- Job: end the downward stroke of a robot's tool shaft. The part sits near the shaft's top and carries a rubber ring that lands on a pulley.
- Shaft: 25 mm, hardened, with ball grooves along its surface. A retaining ring in a groove marks the part's upper face, 3 mm below the shaft's end.
- Rubber ring: 38 mm outside, 25.5 mm bore, bonded to the lower face.
- Room: the shaft rises into a narrow cap, so stay within 42 mm across.
- Load: if the shaft falls freely with its full load, 20 J arrive here, an estimated 5 kN on average.
- It must not rattle or turn on the shaft in normal work, and must come off for service without a puller.
- Indoors, lightly oiled. 600 a year.

The blow and the everyday grip are two separate tasks. One small clamp screw could never hold 5 kN by friction, so the collar leans on the shaft's retaining ring, which takes the blow. The clamp only keeps it from rattling and turning.

It is turned from C45 bar, 38 mm across to back the whole rubber ring, and 8 mm thick, with a 25 mm bore. Then one set-up cuts the 2 mm slit and the hole for an M3 screw across it.

The screw lies 15.5 mm from the axis, near the middle of the 6.5 mm ring. Its head sinks into a 6 mm counterbore, which leaves 1 mm of steel above and below. With the retaining ring off, loosening the screw frees the collar by hand.

The steel is blackened against rust.

The model, in CadQuery:

```python
"""Stop collar. z = 0 is its lower face, which carries the rubber ring; the retaining ring lies on the face at z = 8."""

import cadquery as cq

CLEAR = {3: 3.4, 4: 4.5, 5: 5.5, 6: 6.6, 10: 11, 12: 13.5}
QUILL_D = 25
COLLAR_D = 38
COLLAR_T = 8
COLLAR_SCREW = 15.5
SLIT = 2


def clamp_hole(m, seat):
    """Across a slit in the XZ plane: counterbore and clearance on the +y side, thread on the other."""
    thread = cq.Workplane("XZ").circle(m / 2).extrude(30)
    clearance = cq.Workplane("XZ").circle(CLEAR[m] / 2).extrude(-30)
    counterbore = cq.Workplane("XZ", origin=(0, seat, 0)).circle((1.5 * m + 1.5) / 2).extrude(seat - 30)
    return thread.union(clearance).union(counterbore)


COLLAR_SEAT = 6.5

collar = (
    cq.Workplane("XY")
    .circle(COLLAR_D / 2)
    .circle(QUILL_D / 2)
    .extrude(COLLAR_T)
    .faces("<Z")
    .edges()
    .chamfer(0.5)
    .faces(">Z")
    .edges(cq.selectors.RadiusNthSelector(-1))
    .chamfer(0.5)
)
slit = cq.Workplane("XY").box(COLLAR_D, SLIT, COLLAR_T, centered=(True, True, False)).translate((-COLLAR_D / 2, 0, 0))
screw = clamp_hole(3, COLLAR_SEAT).translate((-COLLAR_SCREW, 0, COLLAR_T / 2))

result = collar.cut(slit).cut(screw)
```
